A rotor carrying six pipettes turns on this shaft, fixed upright in a plastic column. Heights are from the column's top face.

- Column: a socket 28 mm deep with four lands, 9.9 mm across. A washer 2 mm thick, 10.5 mm bore, lies on the top face; the shaft must press on it.
- Lower plastic bush, nominal bore 12 mm, from 3 to 10 mm. It is fitted to the rotor first and lowered over the shaft.
- Upper bush, nominal bore 8 mm, from 79 to 89 mm. The rotor hangs by this bush's lower face.
- Once pressed in, the bores may be up to 0.07 mm under nominal.
- The rotor's hub ends at 90 mm. A washer held by an M5 × 10 screw keeps it on, with 0.4 mm of end play.
- An M5 rod enters 9 mm from below and pulls with 400 N.
- Upward snatch 100 N; damp, wiped near with bleach.
- 30,000 a year.

Everything here is round and on one axis, so the shaft is turned, from 12 mm bright bar. I take 303 stainless because it cuts and taps freely; it resists bleach less well than 304, which I accept for a shaft that is never soaked.

The shank is 10 mm by 30 mm: 28 mm in the socket and 2 mm through the washer. A straight knurl bites into the lands. The first shoulder then presses on the washer.

The journals are 11.85 and 7.85 mm, 0.15 mm under nominal, so the bushes still run free when their bores have closed. The lower journal is finished over its whole 77 mm, as its bush passes all along it. Both are finished in one cut, which keeps them in line.

The rotor hangs on the second shoulder, at 79 mm. The upper journal is 11.4 mm long, against 11 mm of hub and flange, so the washer clamps on steel and leaves the 0.4 mm. Both ends are tapped M5, 13 mm deep.

The part in build123d (millimetres):

```python
"""Axle, upright; z = 0 is its lower end, so the column's top face lies at z = 28."""

from build123d import *

UP = (Align.CENTER, Align.CENTER, Align.MIN)
SEAM_Z = 45.5
COLUMN_H = 162
SOCKET_L = 28
AXLE_D, SHANK_D, JOURNAL_D, AXLE_CHAMFER, SHOULDER_EDGE = 12, 10, 8, 0.5, 0.2  # turned from bright bar
JOURNAL_EASE = 0.15  # both journals are that much under size, as the bushes close in their moulded seats
THREAD_D = 5
THREAD_PITCH = 0.8
THREAD_L = 13
SEAT_T = 2
BUSH_T = 1
END_PLAY = 0.4
RING_H = 4  # from the column's top face up to the level from which HUB_TOP is measured
HUB_TOP = 86
HUB_H = 10
COLUMN_TOP = SEAM_Z + COLUMN_H
ROTOR_Z = COLUMN_TOP + RING_H
AXLE_Z = COLUMN_TOP - SOCKET_L
SHOULDER_Z = ROTOR_Z + HUB_TOP - HUB_H - BUSH_T  # the rotor hangs here, so only its hub and one flange set the end play
AXLE_TOP = ROTOR_Z + HUB_TOP + END_PLAY
AXLE_L, SHANK_L, JOURNAL_L = AXLE_TOP - AXLE_Z, SOCKET_L + SEAT_T, AXLE_TOP - SHOULDER_Z

# A straight knurl on the shank bites into the column's lands; it is drawn plain
with BuildPart() as axle:
    with Locations((0, 0, SHANK_L)):
        Cylinder((AXLE_D - JOURNAL_EASE) / 2, AXLE_L - SHANK_L - JOURNAL_L, align=UP)
    chamfer(axle.edges().filter_by(GeomType.CIRCLE), SHOULDER_EDGE)
    Cylinder(SHANK_D / 2, SHANK_L, align=UP)
    Cylinder((JOURNAL_D - JOURNAL_EASE) / 2, AXLE_L, align=UP)
    rims = axle.edges().filter_by(GeomType.CIRCLE).sort_by(Axis.Z)
    chamfer([rims[0], rims[-1]], AXLE_CHAMFER)
    with Locations(Pos(Z=AXLE_L), Rot(X=180)):
        Hole(THREAD_D / 2, THREAD_L)
        Hole((THREAD_D - THREAD_PITCH) / 2, THREAD_L + 2 * THREAD_PITCH)

result = axle.part
```
